- One half of a roller that carries the upper run of a rubber track. Two discs face each other on one axle. Eight per vehicle, 96 a year.
- Distances along the axle are from the roller's middle.
- Axle: 12 mm. The bearing's inner ring, 17.1 mm across, ends at 10 mm, and this disc must press on it.
- A lip seal with a 17 mm bore lies from 10 to 15 mm, in a block that ends at 15 mm.
- The track's lugs run in the middle, 26 mm to each side and 20 mm deep.
- The track rolls at 41 mm radius on a rubber tyre 4 mm thick, bonded to the disc.
- A washer 20 mm across and an M10 locknut clamp the disc at 60 mm with 10 kN.
- Load: about 30 N of track, and knocks; 650 rpm, in mud.

Lugs, seal and bearing all want room near the middle, so the disc gets a long slim nose. It is 17 mm across, passes through the seal and presses on the inner ring. After its edges are broken, 68 mm² touch there; 10 kN makes 147 MPa, about half of what 6061-T6 yields at.

Bare aluminium of about 95 HB is too soft for the seal's lip: grit under it soon wears a groove that lets mud into the bearing. So the nose's outside gets a layer of about 400 HV, some four times as hard: it is turned 0.05 mm under size, hard-anodised 0.05 mm thick with all else masked, which brings it back to 17 mm, and polished to Ra 0.2 to 0.5 µm.

From 30 mm outward the hub grows to 22 mm, which backs the washer. The rim also starts at 30 mm, so the lugs have 4 mm of play a side. It is 74 mm across under the tyre, 30 mm wide and 3 mm thick, because the track weighs so little here.

An 8 mm web joins hub and rim, dished from both faces with 5 mm radii that don't hold mud. Rim and bore are turned in one chucking so that they run true; the dishes are milled afterwards.

The model, in CadQuery:

```python
"""Roller disc."""

import cadquery as cq

LEAD_IN = 0.5
WHEEL_R, TYRE_T, WHEEL_FACES = 80, 5, (33, 65)
IDLER_R = 97
IDLER_FACES = (33, 68)
ROLLER_R = 41
ROLLER_TYRE_T = 4
ROLLER_FACES = (30, 60)
DISH_R = 5
BEARINGS = {"6001": (12, 28, 8, 17.1), "6004": (20, 42, 12, 27), "6205": (25, 52, 15, 33.6), "6207": (35, 72, 17, 47)}
BOGIE_W = 36
CARRIER_W = 41.2
WHEELS = {
    "Road wheel": dict(bearing="6004", span=BOGIE_W, seal=(26, 7), thread=12, half=87, rim=WHEEL_R - TYRE_T, wall=4, faces=WHEEL_FACES, web=(50, 55), hub=26),
    "Idler": dict(bearing="6205", span=CARRIER_W, seal=(32, 7), thread=16, half=97, rim=IDLER_R, wall=5, faces=IDLER_FACES, web=(48, 53), hub=42),
    "Roller": dict(bearing="6001", span=20, seal=(17, 5), thread=10, half=76, rim=ROLLER_R - ROLLER_TYRE_T, wall=3, faces=ROLLER_FACES, web=(46, 54), hub=22),
}

kind = "Roller"

w = WHEELS[kind]
bore = BEARINGS[w["bearing"]][0]
(inner, outer), (back, front), hub, lip, nose = w["faces"], w["web"], w["hub"] / 2, w["rim"] - w["wall"], w["seal"][0] / 2
neck = [(nose, inner), (hub, inner)] if nose < hub else []  # the nose's size is that over its hard-anodised, polished layer
bore_r, end, rim = bore / 2, w["span"] / 2, w["rim"]

# The turned half section through (radius, z), with its lead-ins
wheel = (
    cq.Workplane("XZ")
    .polyline([
        (bore_r, end + LEAD_IN), (bore_r + LEAD_IN, end),
        (nose - LEAD_IN, end), (nose, end + LEAD_IN),
        *neck,
        (hub, back), (lip, back), (lip, inner),
        (rim - LEAD_IN, inner), (rim, inner + LEAD_IN),
        (rim, outer - LEAD_IN), (rim - LEAD_IN, outer),
        (lip, outer), (lip, front), (hub, front), (hub, outer),
        (bore_r + LEAD_IN, outer), (bore_r, outer - LEAD_IN),
    ])
    .close()
    .revolve(360, (0, 0, 0), (0, 1, 0))
)

# The dish's corners, on both sides of the web
wheel = (
    wheel.edges("%CIRCLE")
    .filter(lambda e: min(abs(e.Center().z - back), abs(e.Center().z - front)) < 1e-3)
    .fillet(DISH_R)
)

result = wheel
```
